Four lugged tyres carry a 0.68 kg crane model that is rolled by hand on desks and shelves, which makes 40,000 a year. Each sits on an ABS hub with a rim 21.5 mm across and 1.4 mm thick at the outside; behind the rim, the seat tapers from 19.2 to 19.0 mm diameter over 10.6 mm. The axle must run 18 mm above the table, the wheel arch is 18.8 mm above the axle, and the chassis begins 17.4 mm inboard of the rim's outer face. A wheel bears up to 3.4 N, and the tyre must stay on without glue.

The tyre has to stretch over a rigid hub and grip it for years. TPE does so without the plasticiser of soft PVC, which can attack ABS.

The bore is 18.7 mm at the outside and about 18.5 mm at the inside, so it is stretched by nearly 3% on the seat. A recess 1.1 mm deep takes the rim, which stops the tyre outward.

The tread is 36 mm across and 14 mm wide, and leaves 0.8 mm under the arch. Lugs stand 1.5 mm proud in the middle, 18 in each row, and the rows are offset by half a pitch. The mould parts between the rows, so each half draws its own lugs sideways.

An 11 mm deep ring-shaped hollow, open to the inner side, keeps the section from being one thick lump. It leaves 1.6 to 1.9 mm of wall around the hub.

CAD program (CadQuery, mm):

```python
"""Tyre."""

import cadquery as cq

TYRE_D = 36
TYRE_W = 14
LUGS = 18
HUB_D = 21.5
HUB_SEAT_D = 19.2


def turned(profile):
    return cq.Workplane("XZ").polyline(profile).close().revolve(360, (0, 0, 0), (0, 1, 0))


def lugs(height, start):
    """A ring of lugs drawn from the middle plane up or down, narrowing as they go."""
    return (
        cq.Workplane("XY")
        .polarArray(r - 1.75, start, 360, LUGS)
        .rect(5.5, 3.4)
        .extrude(height, taper=3)
    )


r, half, seat = TYRE_D / 2, TYRE_W / 2, HUB_SEAT_D / 2 - 0.25

tread = turned([
    (0, half - 0.1), (r - 2.3, half - 0.1), (r - 0.4, half - 1.5), (r, 0),
    (r - 0.4, 1.5 - half), (r - 2.3, 0.1 - half), (0, 0.1 - half),
])
carcass = turned([
    (seat, half - 1.1), (HUB_D / 2 + 0.05, half - 1.1), (HUB_D / 2 + 0.15, half - 0.4), (12, half),
    (r - 4.2, half), (r - 3, half - 1.1), (r - 1.8, half - 3), (r - 1.5, 0),
    (r - 1.8, 3 - half), (r - 3, 1.1 - half), (r - 4.2, -half), (seat - 0.12, -half),
])
core = turned([(10.8, -half), (11.2, half - 3), (12.6, half - 3), (13, -half)])

result = (
    lugs(half, 0)
    .union(lugs(-half, 180 / LUGS))
    .intersect(tread)
    .union(carcass)
    .cut(core)  # cored from the inner side
)
```
